- Seals a glass lid in the mouth of a drink jar. 100,000 a year.
- Datum: the lid's flat underside; depths run down from it.
- Lid: a round plug 86 mm in diameter down to 17 mm, then a retaining bead of 88.4 mm. The underside is flat out to 103 mm diameter.
- Jar: a 95 mm bore, straight for 15 mm. Its lip is flat from 97 to 101 mm diameter and lies 1.8 mm deep when the lid is clamped.
- The clamp presses the lid down with about 90 N, possibly half of that, so the main seal can't depend on it.
- For pouring, the lid is set on loosely. It must then stand about 10 mm higher and let air in.
- The lid pulls out by hand with at most 50 N.
- Touches cold, acidic drinks at up to 40 °C.

The main seal has to work without clamp force, so it goes in the bore. I use food-grade silicone, compression moulded and parted at the flange's back, so that no parting line crosses a sealing edge.

A 1.2 mm sleeve with an 85 mm bore stretches 0.5 mm on the radius over the plug, and the plug's bead keeps it on. Two fins taper from 1.3 to 0.5 mm. On the plug they stand 0.7 mm larger in radius than the mouth, so they bend and seal, and still strip from the mould. The upper fin runs all round.

The lower fin, 13 mm down, has a 5 mm notch. Set on loosely, the lid rests on this fin about 11 mm above its shut position, and air enters through the notch.

Under the 1.2 mm flange, a 0.8 mm bead meets the lip at 99 mm diameter. It is squeezed by 0.2 mm, as a second seal.

The model, in CadQuery:

```python
"""Lid gasket."""

import cadquery as cq

MOUTH_R = 47.5
PLUG_R = 43
GASKET_R = 50.5
GASKET_H = 17
GASKET_WALL = 1.2
GASKET_FLANGE = 2
GASKET_STRETCH = 0.5  # on the radius, over the plug
LIP_BEAD_R, LIP_BEAD, LIP_BEAD_W = 49.5, 0.8, (0.7, 0.3)  # a second seal, on the lip
FINS, FIN_ROOT, FIN_TIP, FIN_SQUEEZE = (-6, -13), 1.3, 0.5, 0.7  # the upper fin seals the mouth; both let go at 12 N wet, 35 N dry
VENT_W = 5  # for pouring the lid is set on loosely: it rests on its lower fin, and a notch in this lets air in
GASKET_BORE = PLUG_R - GASKET_STRETCH

root, tip, flat = GASKET_BORE + GASKET_WALL, MOUTH_R + FIN_SQUEEZE - GASKET_STRETCH, LIP_BEAD - GASKET_FLANGE
foot, crest = (w / 2 for w in LIP_BEAD_W)

fins = cq.Workplane("XZ")
for z in FINS:
    fins = fins.polyline([
        (root, z - FIN_ROOT / 2), (tip, z - FIN_TIP / 2), (tip, z + FIN_TIP / 2), (root, z + FIN_ROOT / 2),
    ]).close()
fins = fins.revolve(360, (0, 0, 0), (0, 1, 0))

# vent, at the back
vent = cq.Workplane("XY").box(VENT_W, 10, 2 * FIN_ROOT).translate((0, root, FINS[-1]))

# sleeve, flange and sealing bead
sleeve = (
    cq.Workplane("XZ")
    .polyline([
        (GASKET_BORE, 0), (GASKET_BORE, -GASKET_H), (root, -GASKET_H), (root, flat), (LIP_BEAD_R - foot, flat),
        (LIP_BEAD_R - crest, -GASKET_FLANGE), (LIP_BEAD_R + crest, -GASKET_FLANGE), (LIP_BEAD_R + foot, flat),
        (GASKET_R, flat), (GASKET_R, 0),
    ])
    .close()
    .revolve(360, (0, 0, 0), (0, 1, 0))
)

result = fins.cut(vent).union(sleeve)
```
